The tilting head of a 5 t welding positioner is pushed round by a cylinder on each side. Each cylinder's eye turns on a 60 mm pin that sticks out sideways from the head, with nothing to support its outer end, and that pin needs a solid seat.

All distances run outward from the machine's centre line. The head offers two parallel plates to hold the seat, one from 480 to 500 mm and one from 615 to 630. The eye is centred at 705 mm, is 54 mm wide and needs 4 mm free beside it. It pushes square to the pin with up to 152 kN. The pin has an M16 thread in its inner end, by which it is pulled home and kept there. The two pins of a head must share one axis after welding; 80 seats a year.

An overhung pin wants a long grip. A bar of S355 is turned to 110 mm diameter and 204 mm length, passed through both plates and welded to each, so they take the load as a couple.

It ends at 674 mm, which leaves the eye its 4 mm. At the outer plate the bending is 152 × 0.075 = 11.4 kN m, and the bored section sees 96 MPa.

The 60 mm bore is 110 mm deep. The pin then presses with about 130 MPa at the mouth; with half that depth it would be about 340 MPa, beyond the yield of so thick a bar. Beyond the bore only a 17.5 mm hole goes on, for an M16 screw. Its head rests on the inner end and draws the pin in.

Both bosses of a head are bored in line and faced once it is welded. A 1 mm chamfer leads the pin in.

CAD program (build123d, mm):

```python
"""Crank boss. Its outer end, 674 from the machine's centre line, lies on z = 0, and +z points outward."""

from build123d import *

PIN = 60
LEAD_IN = 2
BORE_LEAD = 1
LUG_GAP = 62
TILT_Y = 705
BOSS_IN = 470
CRANK_BOSS_D = 110
CRANK_BORE_L = 110
CRANK_BOSS_END = TILT_Y - LUG_GAP / 2
METRIC = {4: (0.7, 4.5, 8), 5: (0.8, 5.5, 10), 6: (1, 6.6, 11), 8: (1.25, 9, 15), 10: (1.5, 11, 18), 12: (1.75, 13.5, 20), 16: (2, 17.5, 26)}
CUT = Mode.SUBTRACT
OUTER_MOUTH = slice(-1, None)


def clear(d):
    return METRIC[d][1]


def round_bar(d, start, end, mode=Mode.ADD):
    way = Vector(end) - Vector(start)
    add(Solid.make_cylinder(d / 2, way.length, Plane(start, z_dir=way)), mode=mode)


def disc(d, z0, z1, mode=Mode.ADD):
    round_bar(d, (0, 0, z0), (0, 0, z1), mode)


def lead_in(part, d, mouths=slice(None)):
    """Chamfers the mouths of the bore of that diameter, counted from below."""
    rims = part.edges().filter_by(GeomType.CIRCLE).filter_by(lambda e: e.is_closed and abs(2 * e.radius - d) < 0.01).sort_by(Axis.Z)
    chamfer(rims[mouths], BORE_LEAD)


def ends_of(part):
    rims = part.edges().filter_by(GeomType.CIRCLE).sort_by(Axis.Z)
    return [rims[0], rims[-1]]


with BuildPart() as boss:
    disc(CRANK_BOSS_D, BOSS_IN - CRANK_BOSS_END, 0)
    chamfer(ends_of(boss), LEAD_IN)
    disc(clear(16), BOSS_IN - CRANK_BOSS_END, 0, CUT)
    disc(PIN, -CRANK_BORE_L, 0, CUT)
    lead_in(boss, PIN, OUTER_MOUTH)

result = boss.part
```
